- Holds down a pressure cooker's lid: pushed up at its centre, held at both ends.
- Datum: the lid's axis, at the underside of the two lips.
- Lips: flat from radius 180 to 189, with a wall behind at 197. A side stop stands 28 mm from its centreline.
- Centre: a nut's 19.9 mm sleeve passes through; a 28 mm washer pushes up at height 52; a knob turns above 58.
- Lid below: height 17 at the centre, -4 at radius 113, -23.5 at the rim. The bar must drop 6 mm.
- A boss on the lid, 61 mm along the bar and 43.5 mm across, widening by 3 degrees a side downwards, reaches height 31. It must turn with the bar.
- Load: 5.2 kN in use, 8.5 kN at twice working pressure. The clamp should give about 0.2 mm per kN, so that excess pressure lifts the lid.
- Steam and washing; 20,000 a year.

Strength and spring are both asked for, so I use a fairly shallow section in strong steel. The bar is a channel pressed from 5 mm C45, open downwards, 56 mm wide and 33 mm deep in the middle.

At 8.5 kN the moment is 4.25 kN × 185 mm = 786 N m. Through the 20.4 mm hole the modulus is about 2,180 mm³, which gives 361 MPa. Structural steel would yield; hardened and tempered C45 of this thickness holds to at least 490 MPa, 1.36 times the stress. At full depth throughout, the bar would give 0.1 mm per kN, and its shallower ends add to that.

It arches over the lid, and its flat ends, 15 mm deep, reach a radius of 189.5 mm, 7.5 mm short of the walls. The channel is 46 mm wide inside and takes the boss with about 0.5 mm a side at the tightest. The inner corners have a 7.5 mm radius, which C45 needs in bending. Chrome plating keeps off rust.

The part in CadQuery (millimetres):

```python
"""Clamp bar. An arched channel, deepest in the middle, with flat ends.

The origin is the middle of its top, 57 mm above the underside of the lips.
"""

import math
import cadquery as cq

HANDLE_Z = 302
BRACKET_T = 5
HOOK_Z = 84
BACK_R = 202
BAR_Z, BAR_R, BAR_W, BAR_H, BAR_END_H = 438, 189.5, 56, 33, 15
BAR_FILLET = 12.5  # C45 bends at an inner radius of one and a half thicknesses
ARCH_R, ARCH_FLAT, EDGE_X, EDGE_FILLETS = 290, 17, (66, 154), (130, 30)  # the lower edge stands a few millimetres above the lid, so that the bar can drop
BAR_T, BAR_HOLE = 5, 20.4


def sag(radius, x):
    return radius - math.sqrt(radius**2 - x**2)


LIP_Z = HANDLE_Z + HOOK_Z - BRACKET_T
BAR_RISE = BAR_Z - LIP_Z


def bar_form(inset):
    """What lies inside the bar's outer face (inset 0) or its inner face."""
    radius = ARCH_R - inset
    centre = sag(ARCH_R, ARCH_FLAT) - ARCH_R
    top, foot = -inset, -BAR_RISE - inset
    flat = math.sqrt(radius**2 - (top - centre) ** 2)
    heel = math.sqrt(radius**2 - (foot - centre) ** 2)
    mid = (flat + heel) / 2
    mid_z = centre + radius - sag(radius, mid)
    end, low = BAR_R + 25, -BAR_RISE - BAR_END_H - 25
    side = (
        cq.Sketch()
        .segment((-flat, top), (flat, top))
        .arc((flat, top), (mid, mid_z), (heel, foot))
        .segment((heel, foot), (end, foot))
        .segment((end, foot), (end, low))
        .segment((end, low), (-end, low))
        .segment((-end, low), (-end, foot))
        .segment((-end, foot), (-heel, foot))
        .arc((-heel, foot), (-mid, mid_z), (-flat, top))
        .assemble()
        .vertices("not(>Y or <X or >X)")
        .fillet(BAR_FILLET + inset)
        .reset()
        .vertices(">Y")
        .fillet(4 * BAR_FILLET - inset)
        .reset()
    )
    return (
        cq.Workplane("XZ")
        .placeSketch(side)
        .extrude(BAR_W / 2 - inset, both=True)
        .faces("|Y")
        .edges()
        .filter(lambda e: e.Center().z > -BAR_RISE - BAR_END_H)
        .fillet(BAR_FILLET - inset)
    )


low = -BAR_RISE - BAR_END_H
profile = (
    cq.Sketch()
    .polygon([
        (-BACK_R, BAR_T), (-BACK_R, low), (-EDGE_X[1], low), (-EDGE_X[0], -BAR_H),
        (EDGE_X[0], -BAR_H), (EDGE_X[1], low), (BACK_R, low), (BACK_R, BAR_T), (-BACK_R, BAR_T),
    ])
    .vertices("<<Y[1]")
    .fillet(EDGE_FILLETS[0])
    .reset()
    .vertices("<Y and (not(<X or >X))")
    .fillet(EDGE_FILLETS[1])
    .reset()
)
bar = (
    cq.Workplane("XZ")
    .placeSketch(profile)
    .extrude(BAR_W, both=True)
    .intersect(cq.Workplane("XY").circle(BAR_R).extrude(BAR_R, both=True))
    .intersect(bar_form(0))
    .cut(bar_form(BAR_T))
    .cut(cq.Workplane("XY").circle(BAR_HOLE / 2).extrude(BAR_R, both=True))
)

result = bar
```
